- Job: the floor plate of a suction pool cleaner. It carries the mechanism and a soft polyurethane pad that is moulded over its underside.
- Datum: centre of the water's mouth, level with the plate's top face; x across, y rearward.
- Housing: its skirt stands on the plate's edge, 288 x 170 mm outside, from y -87 to 83, 3 mm wall.
- Suction chamber: open foot, 55.2 x 73.5 mm inside, centred on the datum. Its side walls lean in by 0.6 degrees, front and rear by 1 degree. It must sit without rattle under 1,000 blows a minute. Water enters it through this plate.
- Two bearing cheeks stand on the plate with outer faces at x ±60.2.
- Six flap tabs, 2.4 x 14 mm, snap through from below at x ±52, y -62, 4 and 62.
- The housing must flood and drain through at least 800 mm² outside the flaps.
- Pool water to 35 °C, sand.
- Quantity: 30,000 a year.

The pad has to stay on for good, so I choose ABS, to which polyurethane bonds, and add a mechanical lock: 16 round holes that narrow from 7 mm at the top to 4.5 mm below. The pad's material fills them and cannot pull out.

The plate is an injection moulding, 2.5 mm thick, with ribs on top to stiffen it. A rim stands about 0.6 mm inside the housing's wall and locates it.

The spigot is 0.15 mm smaller than the chamber on each side, which alone would rattle. Eight small ribs beside it press on the chamber's walls by 0.15 mm and follow their lean, so the blows cross no play. A press of 0.04 mm would be too little for mouldings: if the widths of spigot and chamber each vary by ±0.1 mm, its 0.08 mm across the two sides turns into 0.12 mm of play, and the chamber rattles. With 0.15 mm a side, 0.1 mm of press is left across the two sides at the loosest sizes. At the tightest it is 0.5 mm, or 0.25 mm a side, which the chamber's walls take by bending at their open foot. A long rib at x 60.5 steadies each cheek, 0.3 mm away.

Ten slots of 18 x 6 mm give about 1,000 mm² for draining. They widen upward, while the mouth and the flap slots widen downward, so each draws with its own half of the tool.

The part in FreeCAD (millimetres):

```python
"""Chassis. Its top face lies at z = 19, so the brief's datum is (0, 0, 19) here; z points up."""

import math
import FreeCAD as App
import Part
from FreeCAD import Vector

DRAFT = 0.6  # degrees, on hidden moulded walls
SLOPE = math.tan(math.radians(DRAFT))
WALL = 3
GRIP_PRESS = 0.15  # a side, at nominal size; 0.05 is left when spigot and chamber are each 0.1 off in width
SKIN_RIBS = [
    [(0, -87, 14), (0, -87, 26), (0, -83, 44), (0, -76, 64), (0, -69, 84), (0, -64, 98), (0, -61, 106), (0, -59, 110), (0, -56, 114), (0, -50, 122), (0, -38, 133), (0, -26, 141), (0, -14, 141)],
    [(28, -87, 14), (28, -87, 26), (28, -83, 44), (27, -76, 64), (26, -69, 84), (25, -64, 98), (24, -61, 106), (23, -59, 110), (23, -56, 114), (22, -50, 122), (21, -38, 133), (15, -25, 141), (4, -13, 141)],
    [(52, -87, 14), (52, -87, 26), (52, -83, 44), (52, -76, 64), (52, -69, 84), (51, -64, 98), (49, -61, 107), (46, -56, 109), (43, -53, 111), (42, -48, 121), (40, -38, 133), (31, -24, 141), (7, -12, 141)],
    [(76, -87, 14), (76, -87, 26), (76, -83, 44), (76, -76, 64), (76, -69, 84), (76, -64, 98), (72, -60, 108), (61, -51, 108), (57, -47, 108), (56, -44, 117), (53, -34, 132), (43, -20, 141), (10, -10, 141)],
    [(99, -87, 14), (99, -87, 26), (100, -83, 44), (101, -76, 64), (101, -69, 84), (100, -64, 97), (92, -58, 104), (71, -41, 106), (65, -37, 106), (63, -34, 115), (59, -26, 132), (48, -15, 141), (12, -7, 141)],
    [(121, -74, 14), (121, -74, 26), (120, -73, 43), (119, -70, 61), (118, -66, 77), (115, -60, 89), (103, -48, 97), (75, -27, 102), (68, -24, 103), (66, -22, 113), (62, -16, 135), (50, -8, 141), (13, -4, 141)],
    [(133, -48, 14), (133, -48, 26), (131, -47, 40), (129, -45, 55), (126, -42, 68), (120, -38, 79), (106, -28, 91), (76, -12, 99), (68, -9, 100), (66, -8, 110), (62, -4, 137), (50, -1, 141), (14, -1, 141)],
    [(141, -10, 14), (141, -10, 26), (139, -10, 37), (136, -9, 48), (132, -8, 58), (125, -6, 69), (108, -1, 82), (76, 7, 93), (68, 9, 94), (66, 9, 105), (62, 9, 138), (50, 7, 141), (14, 2, 141)],
    [(145, 35, 14), (145, 35, 26), (144, 35, 33), (141, 34, 40), (136, 34, 48), (128, 33, 56), (109, 32, 70), (75, 31, 82), (67, 29, 85), (65, 27, 99), (61, 23, 137), (49, 16, 141), (13, 5, 141)],
    [(143, 68, 14), (143, 68, 26), (142, 67, 31), (140, 66, 35), (135, 64, 40), (127, 62, 45), (108, 58, 55), (73, 53, 67), (64, 50, 70), (62, 46, 89), (57, 38, 133), (45, 25, 141), (12, 8, 141)],
    [(133, 83, 14), (133, 83, 25), (132, 82, 29), (130, 81, 32), (126, 79, 35), (119, 77, 38), (101, 75, 43), (68, 70, 49), (58, 66, 54), (55, 60, 81), (50, 49, 128), (38, 31, 141), (10, 10, 141)],
    # the rear
    [(105, 83, 14), (105, 83, 24), (105, 82, 28), (104, 81, 31), (101, 80, 34), (96, 79, 37), (82, 78, 40), (57, 77, 43), (47, 75, 47), (44, 69, 76), (39, 54, 126), (29, 34, 141), (8, 12, 141)],
    [(70, 83, 14), (70, 83, 24), (70, 82, 28), (69, 81, 32), (67, 80, 36), (64, 79, 40), (55, 78, 44), (40, 77, 48), (33, 76, 52), (31, 72, 76), (27, 56, 126), (19, 35, 141), (5, 13, 141)],
    [(35, 83, 14), (35, 83, 24), (35, 82, 29), (34, 81, 34), (33, 80, 39), (32, 79, 44), (28, 78, 49), (20, 77, 54), (17, 76, 59), (16, 72, 79), (14, 56, 126), (10, 35, 141), (3, 14, 141)],
    [(0, 83, 14), (0, 83, 24), (0, 82, 29), (0, 81, 34), (0, 80, 39), (0, 79, 44), (0, 78, 49), (0, 77, 54), (0, 76, 59), (0, 72, 79), (0, 56, 126), (0, 35, 141), (0, 14, 141)],
]
PAD_Z = 14
CHASSIS_Z = 16.5
DECK_Z = 19
FIN_PITCH = 15.6
FIN_FRONT = -91.5
FLAP_X = 52
FLAP_T = 2.4
FLAP_TABS = (-62, 4, 62)
FLAP_TAB_W = 14
KEYS = [(x, y) for x in (-112, -78, -35, 35, 78, 112) for y in (-55, 58)] + [(x, 0) for x in (-120, -78, 78, 120)]  # the pad keys through the chassis
CHASSIS_RIBS, CHASSIS_RIB_IN, CHASSIS_RIB_OUT, CHASSIS_RIB_H = (3, 5, 7, 9), 60.5, 123, 4.6  # over these rows of fins, which stand under the pad
DRAINS, DRAIN_X, DRAIN_L, DRAIN_W = (2, 4, 6, 8, 10), 95, 18, 6  # behind these rows, outside the flaps: the housing floods, drains and sheds sand through them
GRIP_X, GRIP_Y, GRIP_W = 10, 15, 2  # ribs on the chassis' spigot spring the chamber's walls, so that the blows cross no play
AXLE_Z = 76
SWING = 10
ARCH_R = 30
ARCH_DROP = 36.6
CHAMBER_X = 27.6
CHAMBER_DRAFT = 1
CHAMBER_Y = (ARCH_R / math.cos(math.radians(CHAMBER_DRAFT)) + ARCH_DROP * math.sin(math.radians(SWING))
             + (AXLE_Z - ARCH_DROP * math.cos(math.radians(SWING)) - DECK_Z) * math.tan(math.radians(CHAMBER_DRAFT)))  # half the chamber's length at its foot; an arch that swings inside strikes the front and rear walls


def peg(d, z0, z1, slope=SLOPE):
    """A round body that is d across at z0 and narrows toward z1."""
    h = abs(z1 - z0)
    return Part.makeCone(d / 2, d / 2 - slope * h, h, Vector(0, 0, z0), Vector(0, 0, z1 - z0))


def tapered(*levels):
    """A block through rectangles (z, x0, x1, y0, y1)."""
    return Part.makeLoft([Part.makePolygon([Vector(x0, y0, z), Vector(x1, y0, z), Vector(x1, y1, z), Vector(x0, y1, z), Vector(x0, y0, z)])
                          for z, x0, x1, y0, y1 in levels], True, True)


def rib(x0, x1, y0, y1, z0, z1, slope=SLOPE):
    """A block that narrows from z0 toward z1."""
    less = slope * abs(z1 - z0)
    return tapered((z0, x0, x1, y0, y1), (z1, x0 + less, x1 - less, y0 + less, y1 - less))


def rounded(x, y, r, z):
    """A rectangle from (-x, -y) to (x, y) with round corners, at the height z."""
    centres = [(x - r, y - r), (r - x, y - r), (r - x, r - y), (x - r, r - y)]
    arcs = [Part.makeCircle(r, Vector(cx, cy, z), Vector(0, 0, 1), 90 * i, 90 * i + 90) for i, (cx, cy) in enumerate(centres)]
    edges = []
    for arc, following in zip(arcs, arcs[1:] + arcs[:1]):
        edges += [arc, Part.makeLine(arc.Vertexes[-1].Point, following.Vertexes[0].Point)]
    return Part.Wire(edges)


def slot_outline(length, width, z):
    """A slot along x, at the height z."""
    r = width / 2
    a = length / 2 - r
    edges = [
        Part.LineSegment(Vector(-a, -r, z), Vector(a, -r, z)),
        Part.Arc(Vector(a, -r, z), Vector(a + r, 0, z), Vector(a, r, z)),
        Part.LineSegment(Vector(a, r, z), Vector(-a, r, z)),
        Part.Arc(Vector(-a, r, z), Vector(-a - r, 0, z), Vector(-a, -r, z)),
    ]
    return Part.Wire([e.toShape() for e in edges])


def blend(points, t):
    """The point at t on the cubic B-spline of these control points."""
    k = min(int(t), len(points) - 4)
    t -= k
    weights = ((1 - t) ** 3, 3 * t ** 3 - 6 * t * t + 4, -3 * t ** 3 + 3 * t * t + 3 * t + 1, t ** 3)
    return tuple(sum(w * p[i] for w, p in zip(weights, points[k:k + 4])) / 6 for i in range(3))


def girdle(v):
    """Control points of the line round the housing at v, from the rear's middle."""
    half = [blend([tuple(2 * a - b for a, b in zip(r[0], r[1])), *r, tuple(2 * a - b for a, b in zip(r[-1], r[-2]))], v) for r in SKIN_RIBS]
    whole = [(-x, y, z) for x, y, z in half[:0:-1]] + half[:-1]
    return whole[-1:] + whole + whole[:2]


def girdle_points(v, inset):
    points = []
    for k in range(4 * (len(SKIN_RIBS) - 1)):
        here, beside, above = (Vector(*blend(girdle(v + dv), k / 2 + du)) for du, dv in ((0, 0), (0.001, 0), (0, 0.001)))
        points.append(here - (beside - here).cross(above - here).normalize() * inset)
    return points


def closed(points):
    curve = Part.BSplineCurve()
    curve.interpolate(Points=points, PeriodicFlag=True, Parameters=[float(i) for i in range(len(points) + 1)])
    return Part.Wire([curve.toShape()])


def outline(out, z):
    """The housing's plan, wider by out, at the height z."""
    return closed([Vector(p.x, p.y, z) for p in girdle_points(0, -out)])


def plan_body(*levels):
    return Part.makeLoft([outline(*level) for level in levels], True, True)


MOUTH_X, MOUTH_Y = CHAMBER_X - 2.3, CHAMBER_Y - 2.3
FLAP_SLOTS = [(x, y) for x in (-FLAP_X, FLAP_X) for y in FLAP_TABS]


def mouth_and_slots():
    """They widen downward, through chassis and pad."""
    slot = rib(-FLAP_T / 2 - 0.1, FLAP_T / 2 + 0.1, -FLAP_TAB_W / 2 - 0.1, FLAP_TAB_W / 2 + 0.1, DECK_Z + 0.5, PAD_Z - 0.5, -SLOPE)
    more = (DECK_Z - PAD_Z + 7) * math.tan(math.radians(1))
    mouth = Part.makeLoft([rounded(MOUTH_X, MOUTH_Y, 2, DECK_Z + 6),
                           rounded(MOUTH_X + more, MOUTH_Y + more, 2 + more, PAD_Z - 1)], True, True)
    return [mouth] + [slot.translated(Vector(x, y, 0)) for x, y in FLAP_SLOTS]


def row_y(row):
    return FIN_FRONT + row * FIN_PITCH


def drains():
    """They widen upward, through pad and chassis."""
    more = 2 * (DECK_Z - PAD_Z + 1) * math.tan(math.radians(2))
    drain = Part.makeLoft([slot_outline(DRAIN_L, DRAIN_W, PAD_Z),
                           slot_outline(DRAIN_L + more, DRAIN_W + more, DECK_Z + 1)], True, True)
    return [drain.translated(Vector(x, row_y(row + 0.5), 0)) for x in (-DRAIN_X, DRAIN_X) for row in DRAINS]


def pad_keys():
    return [peg(7, DECK_Z, CHASSIS_Z, 0.5).translated(Vector(x, y, 0)) for x, y in KEYS]


def grip_rib(wall, draft):
    """It stands on +x, against a wall of that draft, and its top leads in."""
    land, top, half = CHASSIS_RIB_H - 1.8, CHASSIS_RIB_H - 0.2, GRIP_W / 2
    profile = [(wall - 1.5, 0), (wall + GRIP_PRESS, 0), (wall + GRIP_PRESS - land * math.tan(math.radians(draft)), land),
               (wall - 0.9, top), (wall - 1.5, top), (wall - 1.5, 0)]
    body = Part.Face(Part.makePolygon([Vector(x, -GRIP_W, DECK_Z + up) for x, up in profile])).extrude(Vector(0, 2 * GRIP_W, 0))
    sides = tapered(*((DECK_Z + up, wall - 3, wall + 2, SLOPE * up - half, half - SLOPE * up) for up in (-1, top + 1)))
    return body.common(sides)


def make_chassis():
    plate = plan_body((0, CHASSIS_Z), (-0.1, DECK_Z))
    top = DECK_Z + CHASSIS_RIB_H
    rim = plan_body((-WALL - 0.5, DECK_Z - 1), (-WALL - 0.7, DECK_Z + 2.5), (-WALL - 1.5, DECK_Z + 4))  # enters the housing
    rim = rim.cut(plan_body((-WALL - 2.7, DECK_Z - 1), (-WALL - 2.5, DECK_Z + 4)))

    # enters the chamber
    less = CHASSIS_RIB_H * math.tan(math.radians(2))
    x, y = CHAMBER_X - 0.15, CHAMBER_Y - 0.15
    spigot = Part.makeLoft([rounded(x, y, 2, DECK_Z), rounded(x - less, y - less, 2 - less, top)], True, True)
    spigot = spigot.makeChamfer(0.6, [e for e in spigot.Edges if e.CenterOfMass.z > top - 0.01])

    up = Vector(0, 0, 1)
    grips = [grip_rib(CHAMBER_X, DRAFT).translated(Vector(0, y, 0)) for y in (-GRIP_Y, GRIP_Y)]
    grips += [grip_rib(CHAMBER_Y, CHAMBER_DRAFT).rotated(Vector(), up, 90).translated(Vector(x, 0, 0)) for x in (-GRIP_X, GRIP_X)]
    grips += [g.rotated(Vector(), up, 180) for g in grips]

    ribs = [rib(CHASSIS_RIB_IN + 0.5, CHASSIS_RIB_OUT, row_y(row) - 0.9, row_y(row) + 0.9, DECK_Z, top - 0.3) for row in CHASSIS_RIBS]
    ribs.append(rib(CHASSIS_RIB_IN, CHASSIS_RIB_IN + 1.8, -68, 68, DECK_Z, top))  # steadies the bearing cheek
    ribs += [r.mirror(Vector(), Vector(1, 0, 0)) for r in ribs]

    chassis = plate.multiFuse([rim, spigot] + grips + ribs).removeSplitter()
    return chassis.cut(pad_keys() + mouth_and_slots() + drains())


result = make_chassis()
Part.show(result)
```
